The two moving uprights of a forklift mast need a cross member at their heads.

Datum: the mast's middle, the uprights' back faces, and the top of two head plates.
- Uprights: 258 to 303 mm from the middle, ending 29 mm above datum.
- Head plates: 20 mm thick, 258 to 278 mm out, reaching 75 mm back, welded to the uprights.
- Two 20 mm chain keepers, 202 to 222 mm out, end against the plane of the uprights' backs, 0 to 20 mm up, and need support there.
- Lift rod screws: 305 mm out and 47 mm back, below datum. Their 24 mm washers and a key go in from above.
- The fixed frame has two bronze pads, 171 to 221 mm out, with faces 101 mm back, from 12 mm below datum to 16 mm above. The lowered mast should steady itself on them.

Each rod pushes up with at most 21.5 kN, 93 mm outside its chain, which presses the heads together with about 2 kN. 200 a year.

Three jobs meet here: holding the heads apart, backing the chain keepers and touching the pads. One flat plate of S355, 20 mm thick, does all three. It is laser cut, its edges are broken, and it is welded on top of the head plates and against the uprights.

The front edge runs straight along the uprights' backs for 606 mm, so the keepers can be welded to it. The rear edge lies 100 mm back, 1 mm short of the pads: the lowered mast can lean on them, but rises without rubbing. The plate overlaps the pads' height by 16 mm.

Beside the lift rods each end steps in to 286 mm from the middle. That leaves 19 mm to the screw's axis, enough for the 24 mm washer and the key from above.

As a strut it sees 1 MPa. Even if it also took a rod's whole couple, 21.5 kN x 93 mm over 6,670 mm³, that would be 300 MPa, under S355's yield.

The model, in build123d:

```python
"""Head tie. The mast's middle is x = 0 and the top of the head plates z = 0, but the uprights' back faces lie at y = -100; back is -y."""

from build123d import *

MAST_Y, CHANNEL = -40, (120, 45, 15)
MAST_REAR = MAST_Y - CHANNEL[0] / 2
INNER_X = 303
TIE = (25, 30)
TIE_BACK = -234
HEAD_X = INNER_X - CHANNEL[1]
HEAD_Y = -175


def outline(points, plane=Plane.XY):
    """A closed figure; a third number rounds that corner."""
    with BuildSketch() as figure:
        Polygon(*[p[:2] for p in points], align=None)
        for p in points:
            if len(p) > 2:
                fillet(figure.vertices().sort_by_distance((*p[:2], 0))[0], p[2])
    face = figure.face()
    return plane * (face if face.normal_at().Z > 0 else -face)


def mirrored(points):
    """A figure that is symmetric about its second axis, from its right half."""
    return [*points, *[(-p[0], *p[1:]) for p in reversed(points) if p[0]]]


with BuildPart() as p:
    extrude(outline(mirrored([(INNER_X, MAST_REAR), (INNER_X, MAST_REAR - 10), (HEAD_X + 28, MAST_REAR - 25), (HEAD_X + 28, HEAD_Y - 8), (HEAD_X, TIE_BACK + TIE[0] + 9)])), 20)

result = p.part
```
